The rod of an outdoor ball screw actuator carries 18 kN push and pull when retracted and 1.7 kN over its 300 mm travel, in mud and water at -40 to +85 °C. Measured forward from the shoulder of the ball nut, it takes the nut's M26 x 1.5 nose, 10 mm long, and surrounds the screw, whose end parts are 22 mm across and whose tip support has arms 23.7 mm across, as far as 328 mm at the retracted stop. At 345 mm it meets the shoulder of a pin adapter, whose 25.95 mm spigot reaches 16 mm back into it with an O-ring near its end and a groove 1.5 mm deep, 5 to 8 mm behind the shoulder; outside, the rod slides in a 30.1 mm bush and a seal for 30 mm, and 20,000 are needed a year.

The screw has to fit inside and a 30 mm seal runs outside, which suits stock tube of 30 x 24 mm. I choose 304 stainless steel, because the rod is wet and wiped on every stroke and a coating would wear. Only the ends are turned.

The rear end is threaded inside for 11 mm, with a relief of 26.3 mm beyond it. That relief leaves 164 mm², or 18,000 / 164 = 110 MPa.

A thread at the front would need locking. Instead a 26 mm socket, 16.5 mm deep, takes the spigot, and eight dies crimp the wall 1.5 mm into its groove. The crimped ring, 27 mm outside and 23 mm inside, keeps 157 mm², or 115 MPa. Its hold is to be tested, as is the end face, pushed at 18,000 / 71 = 254 MPa, which is above the 210 MPa or so where annealed 304 yields. In annealed tube the face therefore fails the 18 kN push: the tube must be ordered cold-drawn, with a proof stress of at least 300 MPa, and the crimp tested in that tube.

The front edge is chamfered outside, so that it enters the rod seal without cutting it, and inside for the O-ring.

The part in CadQuery (millimetres):

```python
"""Rod. The rod, with its origin at the front end; eight dies crimp it and leave a ridge between each two."""

import cadquery as cq

ROD_D, ROD_BORE = 30, 24
X_ROD, X_ROD_END = 57, 402
ROD_LENGTH = X_ROD_END - X_ROD
SPIGOT_D, SPIGOT_LENGTH = 26, 16
CRIMP, CRIMP_DEPTH, CRIMP_DIES = (-10.5, -8, -5, -2.5), 1.5, 8
NOSE_THREAD = 26
NOSE_LENGTH = 10


def turned(profile):
    """A profile of (diameter, z), revolved."""
    points = [(d / 2, z) for d, z in profile]
    return cq.Workplane("XZ").polyline(points).close().revolve(360, (0, 0), (0, 1))


def crimp(d):
    return list(zip((d, d - 2 * CRIMP_DEPTH, d - 2 * CRIMP_DEPTH, d), CRIMP))


ROD_MOUTH = [(ROD_D, -1.2), (ROD_D - 0.8, 0), (SPIGOT_D + 1.6, 0), (SPIGOT_D, -2)]  # lead-ins for the rod seal and the O-ring
crimped = True

end, socket = -ROD_LENGTH, -SPIGOT_LENGTH - 0.5
part = turned([(NOSE_THREAD, end), (ROD_D, end), *crimp(ROD_D) * crimped, *ROD_MOUTH,
               *crimp(SPIGOT_D)[::-1] * crimped, (SPIGOT_D, socket), (ROD_BORE, socket - 1.5),
               (ROD_BORE, end + NOSE_LENGTH + 4), (NOSE_THREAD + 0.3, end + NOSE_LENGTH + 4),
               (NOSE_THREAD + 0.3, end + NOSE_LENGTH + 1), (NOSE_THREAD, end + NOSE_LENGTH + 1)])
if crimped:
    ridges = (
        cq.Workplane("XY", origin=(0, 0, CRIMP[0]))
        .polarArray(ROD_D / 2 - 0.3 - 1.1 / 2, 0, 360, CRIMP_DIES)
        .rect(1.1, 1)
        .extrude(CRIMP[3] - CRIMP[0])
    )
    roots = (
        cq.Workplane("XY", origin=(0, 0, CRIMP[0] + 1))
        .polarArray(ROD_D / 2 - 1 - 0.8 / 2, 0, 360, CRIMP_DIES)
        .rect(0.8, 1)
        .extrude(CRIMP[3] - CRIMP[0] - 2)
    )
    part = part.union(ridges).union(roots)

result = part
```
